- Holds the arming button in the end of a drone's left wing, where a person presses it by finger. It must not be struck by accident when the wing is set down on its tip.
- Datum: the tip's end face and the wing's flat underside, in mm.
- It sits in a foam pocket 24.2 wide, 24.1 high from the underside and 134 deep, open at the tip. The underside's cover sheet ends 10 inboard of the tip.
- Button: M8 bush, 7 long, with an actuator 2 beyond it. The body behind is 11 across and 12 long. A nut, 10 across flats and 2 thick, clamps it from outside.
- Button axis: 12 above the underside, square to the tip.
- Finger force: about 20 N. Rain and dust. 20 a year.

Foam can't clamp a nut or take a finger's push, so the button gets a hard block that spreads the load into the pocket. I sinter it in PA12, which suits 20 small blocks a year and bonds to foam.

The block is 24 × 24 mm and 10 mm deep, so it fills the tip beyond the cover sheet. A well 19 mm across and 7 mm deep leaves a 3 mm floor with an 8.4 mm hole. The bush passes the floor and stands 4 mm above it, enough for the 2 mm nut.

With its actuator the button rises 6 mm in the well, 1 mm below the tip's face. A flat surface can't press it, but a fingertip can. The well also leaves room round the nut for a socket, and its thinnest wall is 2.5 mm.

The part in OpenSCAD (millimetres):

```openscad
// Button holder. Its well keeps the button under the tip's face, safe from knocks. The well's floor is z = 0, the button's axis is x = y = 0, and z points out of the tip.

$fn = 96;

SLIP = 0.2;  // room on each side of the button's bush in its hole
SPAN = 2400;
OUTER_REBATE_Y = 1190;
BUTTON_D = 8;
BUTTON_WALL = 3;
BUTTON_WELL = 19;
BUTTON_HOLDER = 24;

TIP_Y = SPAN / 2;

well = TIP_Y - OUTER_REBATE_Y - BUTTON_WALL;
eps = 0.01;

difference() {
    translate([-BUTTON_HOLDER / 2, -BUTTON_HOLDER / 2, -BUTTON_WALL])
        cube([BUTTON_HOLDER, BUTTON_HOLDER, BUTTON_WALL + well]);
    cylinder(d = BUTTON_WELL, h = well + eps);
    translate([0, 0, -BUTTON_WALL - eps])
        cylinder(d = BUTTON_D + 2 * SLIP, h = BUTTON_WALL + 2 * eps);
}
```
